At the back of a stepper motor a cap holds the rear bearing and lets the leads out. z runs forward from its outer face, y toward the leads.

- Steel stack: face at z 16, 85 mm square with corners cut back to 57.5 mm arms, register 81 mm and 4 mm deep.
- Bearing: 35 mm outside, z 5.5 to 16.5, 50 N sideways. It must slide. Behind it a wave washer, 28 to 34.4 mm, works at 2 mm high with 100 N.
- Shaft: its 15 mm end stands at z 3.9. A hard push must stop within 0.5 mm.
- Four M4 screws at x 24.3, y 38.3 and every 90 degrees reach z 7.7 and pull 1,500 N each.
- Link board and pins: radius 22.5 to 37.8 mm, back to z 5.4.
- Plate of the coils' insulator: 77 mm across, back to z 18, so it stands inside the register.
- Rubber grommet: neck 10 mm wide, 8.8 mm along z, 4.3 mm between flanges, against the stack.

The rotor gap is 0.1 mm; 30,000 a year.

One turned floor at z 3.5 does two jobs: the wave washer sits on it, and the shaft's end lands on it after 0.4 mm, before the washer is crushed. A shallow dimple in the middle leaves the shaft a ring to land on.

I die-cast the cap in A380 and turn the 35 mm H6 seat and the 81 mm spigot in one chucking, since their error eats into the rotor's gap. H6 lets the outer ring slide under the washer. The hub's wall is 3.5 mm, and round it the casting is hollow down to a 3 mm floor, which clears the board and its pins.

The lead notch is 10 mm wide and 8.5 mm deep and opens toward the stack. The die can form it without a slide, the grommet drops straight in, and the stack squeezes it by 0.3 mm. The screw holes are tapped 11 mm deep for 8.3 mm of screw and countersunk to start the long screws.

The part in CadQuery (millimetres):

```python
"""Rear cap."""

from math import radians, tan
import cadquery as cq

FRAME, LOBE_W, LOBE_R, RECESS_R = 85, 57.5, 4, 5
REAR_L = 16
EDGE = 0.4
TIE_X = 24.3
TIE_Y = 38.3
TIE_D = 4
TIE_PITCH = 0.7
TAP_L = 11
TAP_MOUTH = 4.8
DRAFT, CORE_DRAFT, STOCK = 1.5, 2, 0.5
FLOOR, HUB_WALL, HOLLOW_D, RIB_T, CORE_HOLE = 3, 3.5, 77.8, 2.4, 5
REGISTER_D = 81
SPIGOT_D, SPIGOT_L = REGISTER_D, 3.7  # line to line
REAR_BEARING, REAR_SEAT = (15, 35, 11, 21.4), 3.5  # 6202
DIMPLE_D = 10
REAR_HUB = REAR_L
NOTCH_W = 10
NOTCH_L = 8.5
NOTCH_DRAFT = 3
NECK_L = 4.3


def lean(depth, angle=CORE_DRAFT):
    return depth * tan(radians(angle))


def quarter_turns(x, y):
    """A point and its copies at every 90 degrees about the axis."""
    return [(x, y), (-y, x), (-x, -y), (y, -x)]


def level(z):
    return cq.Workplane("XY", origin=(0, 0, z))


def outline():
    """Section of the stack and the caps: a square with its corners recessed for the mounting bolts."""
    a, b = FRAME / 2, LOBE_W / 2
    points = [(a, -b), (a, b), (b, b), (b, a), (-b, a), (-b, b),
              (-a, b), (-a, -b), (-b, -b), (-b, -a), (b, -a), (b, -b), (a, -b)]
    recesses = cq.selectors.BoxSelector((-b - 1, -b - 1, -1), (b + 1, b + 1, 1))
    return (
        cq.Sketch()
        .polygon(points)
        .vertices(">X or <X or >Y or <Y")
        .fillet(LOBE_R)
        .reset()
        .vertices(recesses)
        .fillet(RECESS_R)
        .reset()
    )


def cap_core(length, bearing, hub_top, rib_top):
    """What the die's core leaves open in a cap: the coil room around the hub, with its ribs."""
    top, r = length + SPIGOT_L, bearing[1] / 2
    room = (
        cq.Workplane("XZ")
        .polyline([(0, hub_top), (r + HUB_WALL, hub_top), (r + HUB_WALL + lean(hub_top - FLOOR), FLOOR),
                   (HOLLOW_D / 2 - lean(top - FLOOR), FLOOR), (HOLLOW_D / 2, top), (0, top)])
        .close()
        .revolve(360, (0, 0, 0), (0, 1, 0))
        .edges("<Z")
        .fillet(1.5)
    )
    ribs = (
        level(FLOOR)
        .polarArray((r + 1 + FRAME / 2) / 2, 45, 360, 4)
        .rect(FRAME / 2 - r - 1, RIB_T)
        .extrude(rib_top - FLOOR, taper=CORE_DRAFT)
    )

    def at_rib_end(edge):
        c = edge.Center()
        return edge.geomType() != "LINE" and abs(c.x) > RIB_T and abs(abs(c.x) - abs(c.y)) < RIB_T

    return room.cut(ribs).edges().filter(at_rib_end).fillet(0.6)


def spigot_profile(length):
    """Turned end, spigot and face by which a cap seats in the stack."""
    r, top = SPIGOT_D / 2, length + SPIGOT_L
    return [(r - EDGE, top), (r, top - EDGE), (r, length)]


def seat_profile(bearing, seat, hub_top):
    """Bored H6 bearing seat."""
    r = bearing[1] / 2
    return [(r + EDGE, hub_top), (r, hub_top - EDGE), (r, seat)]


def lead_notch():
    top, bottom = REAR_L + SPIGOT_L, REAR_L - NOTCH_L
    half_top = NOTCH_W / 2 + lean(SPIGOT_L, NOTCH_DRAFT)
    half_bottom = NOTCH_W / 2 - lean(NOTCH_L, NOTCH_DRAFT)
    return (
        cq.Workplane("XZ", origin=(0, FRAME / 2 + 1, 0))
        .polyline([(-half_bottom, bottom), (half_bottom, bottom), (half_top, top), (-half_top, top)])
        .close()
        .extrude(NECK_L + 3)
        .edges("|Y")
        .edges("<Z")
        .fillet(1)
    )


def rear_casting():
    return (
        level(REAR_L + STOCK)
        .placeSketch(outline())
        .extrude(-REAR_L - STOCK, taper=DRAFT)
        .faces("<Z")
        .edges()
        .fillet(1)
        .union(level(REAR_L).circle(SPIGOT_D / 2 + STOCK).extrude(SPIGOT_L))
        .cut(cap_core(REAR_L, REAR_BEARING, REAR_HUB, FLOOR + 2))
        .cut(lead_notch())
        .copyWorkplane(level(REAR_L + STOCK))
        .pushPoints(quarter_turns(-(TIE_X - 0.7), TIE_Y - 0.5))
        .circle(CORE_HOLE / 2)
        .cutBlind(FLOOR - REAR_L - STOCK, taper=CORE_DRAFT)
    )


turned = (
    cq.Workplane("XZ")
    .polyline([(0, 0), (FRAME, 0), (FRAME, REAR_L), *spigot_profile(REAR_L)[::-1],
               (REAR_BEARING[1] / 2 + EDGE, REAR_L + SPIGOT_L), *seat_profile(REAR_BEARING, REAR_SEAT, REAR_HUB),
               (0, REAR_SEAT)])
    .close()
    .revolve(360, (0, 0, 0), (0, 1, 0))
)

result = (
    rear_casting()
    .intersect(turned)
    .copyWorkplane(level(REAR_SEAT + STOCK))
    .circle(DIMPLE_D / 2)
    .cutBlind(FLOOR - REAR_SEAT - STOCK, taper=10)
    .copyWorkplane(level(REAR_L))
    .pushPoints(quarter_turns(TIE_X, TIE_Y))
    .cboreHole(TIE_D - TIE_PITCH, TIE_D, TAP_L)
    .pushPoints(quarter_turns(TIE_X, TIE_Y))
    .cskHole(TIE_D, TAP_MOUTH, 90, depth=TAP_L)
)
```
